Turning either of two side knobs must raise or lower a microscope's arm through a rack, and this shaft joins them. Distances are from the shaft's middle, the same on both sides. The rack is module 0.6, 20 degrees, 8 mm wide, with its pitch line 5.4 mm from the shaft's axis. Bearing sleeves, bored 8 mm, lie from 16.5 to 24.5 mm, in 13 mm holes through which the shaft is fitted. Each knob's brass hub lies from 26.1 to 37.1 mm, bored 8 mm with a flat 3.14 mm from the axis. A disc spring, bored 6.2 mm, and an M6 nut up to 44.8 mm press the hub inwards with 75 N. A knob may be forced against its stop with 3 N m. Grease is present; 3,000 are needed a year.

A 5.4 mm pitch radius at module 0.6 means 18 teeth. Their tips are 12 mm across, so the pinion passes the 13 mm holes and can be one piece with its shaft. It is 10 mm wide, 1 mm over the rack at each side. The tooth roots stand above the 7.96 mm shaft, which lets the hob run out freely.

3 N m puts 556 N on the teeth, about 556 / (8 x 0.6 x 0.31) = 375 MPa at the root. That leaves free-cutting steel no margin, and annealed 42CrMo4 hardly any. So I take 42CrMo4 bar bought quenched and tempered, which yields at 750 MPa or more, twice that stress: turned, hobbed, flats milled, blackened.

The full diameter ends at 35 mm, 2 mm inside the hub's end. The spring therefore presses the hub and never the shaft's step. The flats run from 25 to 35 mm, and the M6 ends reach 46 mm, just past the nuts.

The part in CadQuery (millimetres):

```python
"""Pinion shaft. ."""

from math import acos, cos, pi, radians, sin, tan
import cadquery as cq

MODULE, TEETH, PRESSURE_ANGLE, BACKLASH, PINION_W = 0.6, 18, 20, 0.06, 10
PITCH_R, RACK_PITCH = MODULE * TEETH / 2, MODULE * pi
SHAFT_D, SHAFT_STEP, SHAFT_END, SHAFT_THREAD, SHAFT_FLAT, FLAT_L = 8, 35, 46, 6, 3.1, 10


def pinion_blank():
    d, tip, core = SHAFT_D - 0.04, 2 * (PITCH_R + MODULE), SHAFT_THREAD - 1.4
    # upper half of the section: (diameter, z)
    corners = [
        (tip, PINION_W / 2),
        (d, PINION_W / 2),
        (d, SHAFT_STEP - 0.3),
        (d - 2 * 0.3, SHAFT_STEP),
        (core, SHAFT_STEP),
        (core, SHAFT_STEP + 1.5),
        (SHAFT_THREAD, SHAFT_STEP + 1.5),
        (SHAFT_THREAD, SHAFT_END - 0.6),
        (SHAFT_THREAD - 2 * 0.6, SHAFT_END),
        (0, SHAFT_END),
    ]
    upper = [(d / 2, z) for d, z in corners]
    lower = [(r, -z) for r, z in reversed(upper)]
    return cq.Workplane("XZ").polyline(upper + lower).close().revolve(360, (0, 0), (0, 1))


base, root, tip = PITCH_R * cos(radians(PRESSURE_ANGLE)), PITCH_R - 1.25 * MODULE, PITCH_R + MODULE + 0.1


def involute(r):
    return tan(acos(min(1, base / r))) - acos(min(1, base / r))


def flank(r, side):
    angle = side * ((RACK_PITCH / 2 + BACKLASH) / 2 / PITCH_R + involute(r) - involute(PITCH_R))
    return r * cos(angle), r * sin(angle)


gap = (
    cq.Workplane("XY", origin=(0, 0, -PINION_W / 2))
    .moveTo(*flank(root, -1))
    .lineTo(*flank(base, -1))
    .threePointArc(flank(PITCH_R + 0.1, -1), flank(tip, -1))
    .lineTo(*flank(tip, 1))
    .threePointArc(flank(PITCH_R + 0.1, 1), flank(base, 1))
    .lineTo(*flank(root, 1))
    .close()
    .extrude(PINION_W)
)

shaft = pinion_blank()
for i in range(TEETH):
    shaft = shaft.cut(gap.rotate((0, 0, 0), (0, 0, 1), (180 + 360 * i) / TEETH))

for way in (1, -1):
    shaft = shaft.cut(
        cq.Workplane("XY")
        .box(2, SHAFT_D, FLAT_L)
        .translate((SHAFT_FLAT + 1, 0, way * (SHAFT_STEP - FLAT_L / 2)))
    )

result = shaft
```
